- A dryer's side cabinet is an open-sided box of 1.9 mm sheet, closed by a screwed cover. The front face's outer vertical edge is free; this part stiffens it.
- The front face is 620 mm high. At the cover's plane, the top and the floor each end in a 16 mm lip, which leaves 588 mm between the lips.
- The cover lies flat over the edge, so nothing may stand proud of it.
- A winding reel hangs on the front face, its bracket centred 76 mm in from the free edge. It loads the face with 150 N, 100 mm ahead of it.
- Two per machine, 400 a year.

The reel's load pulls the face out at the top of its bracket and pushes it in below. A free sheet edge resists that poorly, so it needs depth at right angles to the face.

An angle is enough: 20 mm lies against the face and 16 mm runs back into the cabinet. Its stiffness is about 1,460 mm⁴, against 11 mm⁴ for a 20 mm strip of the 1.9 mm face alone.

It is cut from the same 1.9 mm DC01 sheet, bent once, welded in and coated with the frame. At 587 mm it slips between the two lips with half a millimetre at each end. The 16 mm leg is flush with the edge, so it also backs the cover.

The model, in CadQuery:

```python
"""Front post. Stiffens the free edge of a cabinet's front, which carries the reel."""

import cadquery as cq

FRAME = 1.9
FLOOR = 100
TOP = 720
LIP = 16
width = TOP - FLOOR - 2 * LIP - 1
t = FRAME

result = (
    cq.Workplane("XY")
    .workplane(offset=-width / 2)
    .polyline([(-20, 0), (0, 0), (0, LIP), (-t, LIP), (-t, t), (-20, t)])
    .close()
    .extrude(width)
    .edges(cq.selectors.NearestToPointSelector((-t, t, 0)))
    .fillet(t)
    .edges(cq.selectors.NearestToPointSelector((0, 0, 0)))
    .fillet(2 * t)
)
```
